Wheel for the second-heaviest mesh of a small servo.
- Driven 4:1 by a hardened steel pinion: 12 teeth, module 0.3, 20°, shift +0.3, axis 9.0 mm away.
- Sits on a steel pinion of 13 teeth, module 0.4, 25°, shift +0.3, whose teeth are turned down to 5.62 mm for as long as the wheel needs. Torque 0.31 N·m at stall.
- On the side opposite the driving pinion a 6.6 mm shaft stands 11 mm from the axis.
- Axial room: 3.7 mm, between a turning gear below and a fixed bush above.
- 250 rpm, reversing, greased; every gram counts.
- 100,000 a year.

Ratio and centre distance give 48 teeth at module 0.3, with a -0.3 shift to pair with the pinion. The tips come to 14.82 mm, which leaves 11 - 3.3 - 7.41 = 0.29 mm to the neighbouring shaft.

Thickness is the real choice. At stall the teeth carry 0.31 / 0.0072 = 43 N, and on a 3 mm face the contact stress is about 770 MPa. Aluminium 7075 begins to yield near 840 MPa. At 2.4 mm the stress would be about 860 MPa, so the wheel takes 3 mm of the 3.7 available and keeps the rest as running clearance.

It stays a plain disc with no hub. The bore is broached to the stubs of the pinion it sits on, between 5 and 5.6 mm, so thirteen stubs carry the torque and the 0.02 mm press only stops the wheel sliding. It is turned, reamed, broached, hobbed and hard anodised with the bore plugged: the skin would close the bore by 0.025 mm, which makes the press 0.045 mm, and would narrow the slots for the stubs as much.

The part in CadQuery (millimetres):

```python
"""Third wheel."""

import math
import cadquery as cq


class Gear:
    def __init__(self, module, teeth, shift, backlash, pressure_angle=20):
        self.module = module
        self.teeth = teeth
        self.shift = shift
        self.backlash = backlash
        self.pressure_angle = pressure_angle


SHIFT, PINION_LASH, WHEEL_LASH = 0.3, 0.01, 0.05  # the anodised skin takes up 0.025, which leaves each mesh 0.035 of backlash
OUTPUT_PRESSURE_ANGLE = 25  # stouter teeth where a knock on the horn arrives
WHEEL_2 = Gear(0.3, 48, -SHIFT, WHEEL_LASH)
WHEEL_3 = WHEEL_2
PINION_3 = Gear(0.4, 13, SHIFT, PINION_LASH, OUTPUT_PRESSURE_ANGLE)


def tip_d(gear):
    return gear.module * (gear.teeth + 2 + 2 * gear.shift)


FACE_3 = 3


class Seat:  # a pinion's teeth are turned down to stubs, and its wheel's bore is broached to their form
    def __init__(self, bore, stub):
        self.bore = bore
        self.stub = stub


SEAT_3 = Seat(5, 5.6)


def polar(radius, angle):
    return radius * math.cos(math.radians(angle)), radius * math.sin(math.radians(angle))


def root_d(gear):
    return tip_d(gear) - 4.5 * gear.module


def half_tooth_angle(gear, r):
    """Degrees from a tooth's middle to its involute flank, at radius r."""
    pressure, pitch_r = math.radians(gear.pressure_angle), gear.module * gear.teeth / 2
    tooth = gear.module * (math.pi / 2 + 2 * gear.shift * math.tan(pressure)) - gear.backlash
    roll = math.acos(min(pitch_r * math.cos(pressure) / r, 1))
    return math.degrees(tooth / (2 * pitch_r) + math.tan(pressure) - pressure - math.tan(roll) + roll)


def tooth_gaps(gear, face):
    """The involute gaps that the hob cuts; one tooth points along +x."""
    base_r, root_r, out_r = polar(gear.module * gear.teeth / 2, gear.pressure_angle)[0], root_d(gear) / 2, tip_d(gear) / 2 + 0.02
    mid_r = 0.6 * base_r + 0.4 * out_r

    def flank(r, side):
        return polar(r, side * (180 / gear.teeth - half_tooth_angle(gear, r)))

    gap = (
        cq.Workplane("XY")
        .moveTo(*flank(root_r, 1))
        .lineTo(*flank(base_r, 1))
        .threePointArc(flank(mid_r, 1), flank(out_r, 1))
        .lineTo(out_r + gear.module / 2, 0)
        .lineTo(*flank(out_r, -1))
        .threePointArc(flank(mid_r, -1), flank(base_r, -1))
        .lineTo(*flank(root_r, -1))
        .close()
        .extrude(face)
        .val()
    )
    return (
        cq.Workplane("XY")
        .polarArray(0, 180 / gear.teeth, 360, gear.teeth)
        .eachpoint(lambda loc: gap.moved(loc))
    )


def toothed_bore(pinion, seat, face):
    return (
        cq.Workplane("XY")
        .circle(seat.stub / 2)
        .extrude(face)
        .cut(tooth_gaps(pinion, face))
        .union(cq.Workplane("XY").circle(seat.bore / 2).extrude(face))
    )


gear = WHEEL_3
face = FACE_3
pinion = PINION_3
seat = SEAT_3

result = (
    cq.Workplane("XY")
    .circle(tip_d(gear) / 2)
    .extrude(face)
    .cut(toothed_bore(pinion, seat, face))
    .cut(tooth_gaps(gear, face))
)
```
